A stack of disc springs on a dental handpiece's spindle pushes rearward with up to 107 N. Your part passes that force to a small retaining clip.

Datum is the front face of the rear bearing, z forward, in mm. The clip lies against it, z 0 to 0.4, in a groove of the 4.18 spindle. It is 5.0 across and open on one side by 2.9, so at 40,000 rpm it tends to spread. The discs are 8 outside and 4.2 inside; the first one touches you with its outer rim, and may sit up to z 1.5.

Everything here spins together, except the bearing's outer ring and shields, a fixed ring of 8.7 bore up to z 0.6 and a fixed coil of 8.6 bore beyond it. Do not rest on the bearing. Oil, steam at 134 °C, 10,000 a year.

The force arrives at the discs' rim, 4 mm from the axis, and leaves through a clip that ends at 2.5 mm. So the part is a stiff washer, 8 mm across and 1.2 mm thick, that carries the load inward across that step.

The bore is 4.2 mm, which centres it on the spindle with 0.01 mm all round. The outside equals the discs' and stays 0.3 mm off the fixed coil.

The rear face has a cup, 5.1 mm across and 0.2 mm deep. It fits over half the clip's thickness with 0.05 mm all round, so the clip cannot spread out of its groove at speed. As the cup is shallower than the clip, the washer's face stays 0.2 mm clear of the bearing.

Stainless 303 turned from bar gives both faces and the cup square to the bore.

CAD program (FreeCAD, mm):

```python
"""Rear spacer. Its cup keeps the clip from opening at speed.

Here z 0 is the washer's rear face, 0.2 ahead of the bearing's front face.
"""

import FreeCAD as App
import Part
from FreeCAD import Vector

SPACER_L, SPACER_CUP, SPACER_CUP_L = 1.2, 5.1, 0.2
DISC_D = 8
DISC_BORE = 4.2

disc = Part.makeCylinder(DISC_D / 2, SPACER_L)
bore = Part.makeCylinder(DISC_BORE / 2, SPACER_L + 2, Vector(0, 0, -1))
cup = Part.makeCylinder(SPACER_CUP / 2, SPACER_CUP_L + 1, Vector(0, 0, -1))

spacer = disc.cut(bore).cut(cup)

result = spacer
Part.show(result)
```
